- Calms the gas pulses from the discharge valve of a sealed helium compressor. Each turn, 57 a second, takes in 34 cm³ at 8 bar and pushes it out at 20 bar through an 8 mm port.
- Datum, in mm: shaft axis, on the top face of the upper bearing's flange, 108 across.
- Five M6 screws hold that flange, at radius 47.5, with heads 10 across.
- The valve lies in a pocket of the flange that reaches out to radius 41.7. Its screw head reaches radius 37.7, and stands 3.4 up.
- The bearing's hub rises through the middle and tapers from 36 across, 4 up, to 32 across, 45 up.
- Counterweights spin from 20 up.
- Gas must leave upward, close round the hub.
- Oil mist, up to 110 °C, no access after welding. 400 a year.

Pulses fade when they enter a room larger than themselves and leave by a narrow way. The muffler is a round hat over the valve, spun from 1.2 mm DC01. At 400 a year, a spinning former is cheaper than a drawing die.

- **Room:** 76 inside and 18 high, which encloses about 60 cm³ round the hub. One turn delivers 34 / 2.5^0.6 = 20 cm³ at 20 bar, a third of that.
- **Bore:** 76 just clears the valve's screw head. The wall can't move out much either, because its bend ends at radius 41.7 and the M6 heads begin at 42.5. From there the brim lies flat on the flange, just where the valve's pocket ends.
- **Height:** 18 leaves 2 below the spinning counterweights.
- **Outlet:** a 37 mouth leaves a ring about 1.1 wide round the hub. That is 127 mm², 2.5 times the port, so it holds back the pulses more than the mean flow.
- **Brim:** as wide as the bearing's flange, with five 6.6 holes, so the bearing's own screws clamp it.

The part in CadQuery (millimetres):

```python
"""Muffler."""

import cadquery as cq

BEARING_D = 108
PUMP_BOLT_R = 47.5
PUMP_BOLT_HOLE = 6.6
MUFFLER_BORE, MUFFLER_H, MUFFLER_T, MUFFLER_R, MUFFLER_MOUTH = 76, 18, 1.2, 2.5, 37

t, r, h = MUFFLER_T, MUFFLER_R, MUFFLER_H
inner, outer = MUFFLER_BORE / 2, MUFFLER_BORE / 2 + t

# The section of the folded sheet, turned about Z
muffler = (
    cq.Workplane("XZ")
    .moveTo(BEARING_D / 2, 0)
    .lineTo(outer + r, 0)
    .tangentArcPoint((inner, r + t), relative=False)
    .lineTo(inner, h - t - r)
    .tangentArcPoint((inner - r, h - t), relative=False)
    .lineTo(MUFFLER_MOUTH / 2, h - t)
    .lineTo(MUFFLER_MOUTH / 2, h)
    .lineTo(inner - r, h)
    .tangentArcPoint((outer, h - t - r), relative=False)
    .lineTo(outer, r + t)
    .tangentArcPoint((outer + r, t), relative=False)
    .lineTo(BEARING_D / 2, t)
    .close()
    .revolve(360, (0, 0, 0), (0, 1, 0))
)

pump_bolts = (
    cq.Workplane("XY", origin=(0, 0, -t))
    .polarArray(PUMP_BOLT_R, 50, 360, 5)
    .circle(PUMP_BOLT_HOLE / 2)
    .extrude(3 * t)
)

result = muffler.cut(pump_bolts)
```
